- Connects an elastomer spider to a plain 50.80 mm spindle shaft that has no keyway: 370 Nm, reversing. The fitter must be able to mount and remove it with a hand tool.
- Heights from the hub's face towards the spider; the shaft enters from above and ends at 0 or higher.
- Spider body: from -1 to -23, with 1 mm nubs that touch the hub's face. Eight lobes centred at radius 38 mm, at 22.5° and every 45° on; flanks of 12.3 mm radius, 18.6 mm wide when free. Each flank wants 0.3 mm of squeeze. The ring that joins the lobes is 59 mm across.
- The opposite half has four jaws at 0, 90, 180 and 270°, with tips at -1. Its floor lies at -24.
- Room: 130 mm diameter, 50 mm above the face.
- Low weight matters. 800 a year.

Friction has to hold the shaft, so the hub is a slit clamp, turned from 7075-T6 bar to keep it light. It is 102 mm across and 34 mm high.

One M12 screw crosses the 2.5 mm slit, 38 mm off the axis. At 130 Nm it pulls about 54 kN. The back wall acts as a hinge and roughly doubles that on the shaft: 2 × 0.12 × 2 × 54,000 × 0.0254 = about 660 Nm, less what bends the hub. That leaves a margin over 370 Nm, to be proved by test.

Four jaws reach down 23 mm, which leaves 1 mm to the opposite floor. They stand at 45° to the other half's jaws, and their concave flanks of 12 mm radius leave each lobe 18 mm, so it is squeezed by 0.3 mm a side. The flanks and 3 mm roots are milled.

The slit comes out in a space between two jaws, so it weakens none of them. It is sawn last, while the hub is otherwise finished.

The model, in FreeCAD:

```python
"""Jaw hub."""

import math
import FreeCAD as App
import Part
from FreeCAD import Vector

HUB_BORE = 50.8  # H7, for a 2 in shaft
EDGE = 0.5  # chamfer of turned edges
LEAD = 1  # from the place where the counterbore's mouth leaves the rim down to the mouth's floor
CLAMP_D = 12
CLAMP_CLEAR, CLAMP_CBORE = 13, 18.5
MOUTH_D, MOUTH_R = 20, 3  # the counterbore's mouth ends in a radius, which blunts its feather edge
SLIT = 2.5
HUB_D, HUB_H = 102, 34
HUB_SCREW_Y, HUB_SCREW_Z, HUB_SEAT = 38, 16.5, 15  # seat: from the slit to the screw's head
JAWS, JAW_D, JAW_BORE, JAW_H = 4, 101, 60, 23
JAW_ROOT = 3
JAW_MOUTH = 7  # between two jaws at the rim
JAW_CORNER = 3.5  # where a flank meets the mouth
LOBE_AT, LOBE_W, FLANK_R = 38, 18, 12  # a lobe is a lens between two arcs
LOBE_TURN = 90 / JAWS  # from a jaw's middle to the next lobe
RING_D = 118
THROUGH = 120  # length of a cut that goes right through

X_AXIS, Z_AXIS = Vector(1, 0, 0), Vector(0, 0, 1)


def hub_section():
    bore, rim, jaw_in, jaw_out = HUB_BORE / 2, HUB_D / 2, JAW_BORE / 2, JAW_D / 2
    points = [
        (bore + EDGE, 0), (jaw_in, 0),
        (jaw_in, EDGE - JAW_H), (jaw_in + EDGE, -JAW_H),
        (jaw_out - EDGE, -JAW_H), (jaw_out, EDGE - JAW_H),
        (jaw_out, 0), (rim, 0),
        (rim, HUB_H - EDGE), (rim - EDGE, HUB_H),
        (bore + EDGE, HUB_H), (bore, HUB_H - EDGE),
        (bore, EDGE),
        (bore + EDGE, 0),
    ]
    # drawn toward -y, so that the slit takes the seam away
    return Part.Face(Part.makePolygon([Vector(0, -r, z) for r, z in points]))


def lobe_point(x, y, side):
    """A point given along and across the middle of the lobe on this side (1 or -1) of +x."""
    turn = math.radians(LOBE_TURN)
    return Vector(
        x * math.cos(turn) - y * math.sin(turn),
        side * (x * math.sin(turn) + y * math.cos(turn)),
        0,
    )


def jaw_space():
    """The room between two jaws, about +x: two lobes and the jaw of the other half."""
    inner, outer = JAW_BORE / 2 - JAW_ROOT, RING_D / 2
    half_mouth = JAW_MOUTH / 2
    drop = FLANK_R - LOBE_W / 2  # from the lobe's middle to the centre of its flank

    # where the flank starts on the inner circle
    reach = math.hypot(LOBE_AT, drop)
    angle = math.acos(
        (inner ** 2 + reach ** 2 - FLANK_R ** 2) / (2 * inner * reach)
    ) - math.atan2(drop, LOBE_AT)
    root = (inner * math.cos(angle), inner * math.sin(angle))

    crest = (LOBE_AT, LOBE_W / 2)
    corner = (LOBE_AT + math.sqrt(FLANK_R ** 2 - (half_mouth + drop) ** 2), half_mouth)
    end = (math.sqrt(outer ** 2 - half_mouth ** 2), half_mouth)

    root_l, crest_l, corner_l, end_l = [lobe_point(x, y, 1) for x, y in (root, crest, corner, end)]
    root_r, crest_r, corner_r, end_r = [lobe_point(x, y, -1) for x, y in (root, crest, corner, end)]
    outline = [
        Part.Arc(root_r, Vector(inner, 0, 0), root_l),
        Part.Arc(root_l, crest_l, corner_l),
        Part.LineSegment(corner_l, end_l),
        Part.Arc(end_l, Vector(outer, 0, 0), end_r),
        Part.LineSegment(end_r, corner_r),
        Part.Arc(corner_r, crest_r, root_r),
    ]
    return Part.Face(Part.Wire([curve.toShape() for curve in outline]))


def jaw_cut():
    """What the mill takes from between two jaws, with the root radius along both flanks."""
    space = jaw_space().extrude(Vector(0, 0, -JAW_H))
    upright = [e for e in space.Edges if abs(e.Vertexes[0].Z - e.Vertexes[-1].Z) > JAW_H / 2]
    space = space.makeFillet(JAW_CORNER, upright)
    top = [e for e in space.Edges if all(abs(v.Z) < 1e-4 for v in e.Vertexes)]
    return space.makeFillet(JAW_ROOT, top)


def clamp_cut(y, z, seat, thread, clear, cbore, slit):
    """A slit toward -y and the screw's hole across it: counterbore at +x, thread at -x."""
    hole = Part.makeCylinder(thread / 2, THROUGH, Vector(-THROUGH / 2, -y, z), X_AXIS)
    return hole.multiFuse([
        Part.makeCylinder(clear / 2, seat, Vector(0, -y, z), X_AXIS),
        Part.makeCylinder(cbore / 2, THROUGH, Vector(seat, -y, z), X_AXIS),
        Part.makeBox(slit, THROUGH, THROUGH, Vector(-slit / 2, -THROUGH, -THROUGH / 2)),
    ])


def mouth_floor(d, y):
    """A counterbore's mouth ends just under the place where it leaves the rim."""
    return round(math.sqrt((d / 2) ** 2 - (y + MOUTH_D / 2) ** 2) - LEAD, 1)


def shaft_clamp_cut(d, y, z, seat):
    mouth = Part.makeCylinder(MOUTH_D / 2, d / 2, Vector(mouth_floor(d, y), -y, z), X_AXIS)
    floor_edge = min(mouth.Edges, key=lambda e: e.CenterOfMass.x)
    mouth = mouth.makeFillet(MOUTH_R, [floor_edge])
    return mouth.fuse(clamp_cut(y, z, seat, CLAMP_D, CLAMP_CLEAR, CLAMP_CBORE, SLIT))


hub = hub_section().revolve(Vector(0, 0, 0), Z_AXIS, 360)
between_jaws = jaw_cut()
for i in range(JAWS):
    hub = hub.cut(between_jaws.rotated(Vector(0, 0, 0), Z_AXIS, i * 360 / JAWS))
hub = hub.cut(shaft_clamp_cut(HUB_D, HUB_SCREW_Y, HUB_SCREW_Z, HUB_SEAT))

result = hub.removeSplitter()
Part.show(result)
```
